Please design the sloping middle limb of a hanging camera arm. It joins a horizontal limb above to an upright one below, at 45° to each.

Datum is the lower joint, where the centrelines cross. The upper crossing lies 163 mm up the slope. Both neighbours are hollow aluminium limbs, 40 mm in the arm's plane and 50 mm across it. The outside faces have to run on without a step, since the finished arm is coated and on show.

A motor lead with a 10 mm socket already on its end must be drawn through from one neighbour to the other.

The load is an 8 kg camera hanging 185 mm to the side of the lower joint, doubled when the boom is stopped hard. Yearly need: 100.

At the lower joint the moment is 8 × 9.81 × 2 × 0.185 = 29 N m. A 40 x 50 box with 3 mm walls has a section modulus of 6,100 mm³, so it sees under 5 MPa. A thinner wall would carry that too, but I want metal to spare where the seams are welded and then ground flush. The inside is 34 x 44, which passes the 10 mm socket easily.

The piece is 6061-T6 tube, to weld to its aluminium neighbours. Two saw cuts make it. Each is 22.5° off square, half of the 45° bend, so the cut faces have the same outline as the neighbours' and the walls meet all round. The cuts lean opposite ways: the outside of the bend is 179.6 mm long and the inside 146.5 mm. It has no holes, and nothing needs machining after the saw.

The part in build123d (millimetres):

```python
"""Medium arm diagonal."""

import math
from build123d import *

ARM_DEPTH = 50
ARM_WALL = 3
ARM_CORNER = 1
BEND = 45
MITRE = math.tan(math.radians(BEND / 2))
MEDIUM_W = 40
MEDIUM_OUT = 198
MEDIUM_RISE = 127
MEDIUM_DROP = 344


def arm_lengths(width, out, rise, drop):
    """Along the middle line: pan axis to the first mitre, mitre to mitre, and on to the tilt axis."""
    return out - rise - width / 2 * MITRE, rise / math.sin(math.radians(BEND)) - width * MITRE, drop - rise - width / 2 * MITRE


MEDIUM_LENGTHS = arm_lengths(MEDIUM_W, MEDIUM_OUT, MEDIUM_RISE, MEDIUM_DROP)
width = MEDIUM_W
start = 0
end = MEDIUM_LENGTHS[1]
mitred_start = True
mitred_end = True

with BuildPart() as part:
    with BuildSketch(Plane.YZ.offset(start - width)):
        RectangleRounded(ARM_DEPTH, width, ARM_CORNER)
        Rectangle(ARM_DEPTH - 2 * ARM_WALL, width - 2 * ARM_WALL, mode=Mode.SUBTRACT)
    extrude(amount=end - start + 2 * width)
    split(bisect_by=Plane((start, 0, 0), z_dir=(1, 0, MITRE * mitred_start)))
    split(bisect_by=Plane((end, 0, 0), z_dir=(-1, 0, MITRE * mitred_end)))

result = part.part
```
